- Carries the control electronics over an open well in a vehicle's deck, and roofs the cooling air that flows lengthwise beneath.
- Datum: vehicle centreline and front axle; distances to left or right, and rearward.
- The well is 356 mm wide. Frame tubes run under the deck with their middles 196 mm either side. Cover from 150 to 1,550 rearward; the ends stay open for the air.
- Cable glands on the left reach in to 218 mm from the centreline.
- Twelve boxed units, 8 kg in all, each with two M4 ears 160 mm apart; the heaviest, 3.2 kg, is 174 mm long. Also a circuit board with four screws at 110 × 80 mm.
- Leads that already have their plugs on pass down at 136 to 160 mm from the centreline: on the left at 480 to 655, and on both sides at 1,315 to 1,385 rearward.
- Dry, under a hood. 40 a year.

It has to be flat, light and full of holes, which is laser work: one sheet of aluminium 5052, 430 × 1,400 mm, with no folds. The half width of 215 mm reaches past the middles of the frame tubes and stops short of the glands. Fourteen 6.6 mm holes over the tubes hold it down.

Thickness follows from sag. The 3.2 kg unit in mid-span, carried by a strip of its own length, sags 1.4 mm at 3.04 mm thickness; 1.9 mm sheet would sag over four times as much. Beside a notch the strip is cut short, and this unit stands beside the 220 mm one on the left: 142 mm of its 174 mm strip don't reach the left tube. So the sag there is to be tested.

The leads have plugs on, so closed holes would mean threading each one. I cut notches that are open to the side: one 220 mm wide on the left and one 100 mm wide on each side further back, all 95 mm deep. The shelf is then lowered past the leads. Bare, the notches' cut edges would chafe the leads as the vehicle shakes, so self-adhesive rubber edging 2 mm thick is stuck on round them before the shelf is lowered, but only out to 175 mm from the centreline: the deck begins at 178 mm, and edging on top of it would hold the shelf up. That takes one strip 330 mm long and two of 210 mm, each with 7 mm to trim off, as the notches' corners are rounded. They are bought, so the program draws the bare sheet. The units' holes are sized for pressed-in M4 nuts, so nobody needs a spanner underneath.

CAD program (CadQuery, mm):

```python
"""Shelf. Leads go down through its notches, which are open to the side, so that it is lowered past them."""

import cadquery as cq

CLEAR = {3: 3.4, 4: 4.5, 5: 5.5, 6: 6.6, 8: 9, 10: 11, 12: 13}  # clearance holes, ISO 273 medium, but fine for M12
CLINCH_HOLE = {4: 5.4, 5: 6.4, 6: 8.7}
T_HULL = 3.04
AXLE_PITCH = 850
AXLES = (0, AXLE_PITCH, 2 * AXLE_PITCH)
LENGTH = AXLES[-1]
HULL_X = 180
WALL_X = HULL_X - T_HULL
TUBE = 38.1
BEAM_X = WALL_X + TUBE / 2
UNIT_EARS = 80
SHELF_Y, SHELF_L, SHELF_X = LENGTH / 2, 1400, 215  # it covers the deck's well but for the end bays, so that the air runs the length of the hull
NOTCH_X = 120
WIDE_NOTCH = 220
WIDE_NOTCH_Y = 565
NOTCH = 100
NOTCH_Y = 1350
SHELF_SLOTS = {"Converter 12 V": [(110, 270)], "Lidar interface": [(-100, 250), (0, 300)], "Computer": [(-10, 510)],
               "Network switch": [(-110, 770)], "Safety relay": [(2, 770)], "Satellite receiver": [(110, 770)], "Stop receiver": [(8, 1010)], "Radio": [(110, 1010)],
               "Release relay": [(-110, 1190)], "Fan controller": [(60, 1200)], "Brake chopper": [(20, 1420)]}
SHELF_UNITS = [spot for spots in SHELF_SLOTS.values() for spot in spots]
BOARD_AT = (-100, 960)
BOARD_POSTS = [(x, y) for x in (-55, 55) for y in (-40, 40)]
SHELF_SCREWS = [(s * BEAM_X, y) for s in (1, -1) for y in (200, 440, 690, 885, 1080, 1280, 1500)]


def block(w, d, x=0, y=0, round_by=0):
    """A piece as thick as the sheet, with rounded corners."""
    return cq.Workplane("XY").moveTo(x, y).rect(w, d).extrude(T_HULL).edges("|Z").fillet(round_by)


def ears(spots):
    return [(x, y + s * UNIT_EARS) for x, y in spots for s in (1, -1)]


shelf = (
    block(2 * SHELF_X, SHELF_L, y=SHELF_Y, round_by=8)
    .pushPoints(SHELF_SCREWS).circle(CLEAR[6] / 2).cutBlind(T_HULL)
    .pushPoints(ears(SHELF_UNITS)).circle(CLINCH_HOLE[4] / 2).cutBlind(T_HULL)
    .pushPoints([(BOARD_AT[0] + x, BOARD_AT[1] + y) for x, y in BOARD_POSTS]).circle(4.2 / 2).cutBlind(T_HULL)
)
# rubber edging, 2 thick, is stuck on round each notch, out to 175 from the centreline
for x, y, wide in ((SHELF_X, WIDE_NOTCH_Y, WIDE_NOTCH), (SHELF_X, NOTCH_Y, NOTCH), (-SHELF_X, NOTCH_Y, NOTCH)):
    shelf = shelf.cut(block(2 * (SHELF_X - NOTCH_X), wide, x, y, 8))

result = shelf
```
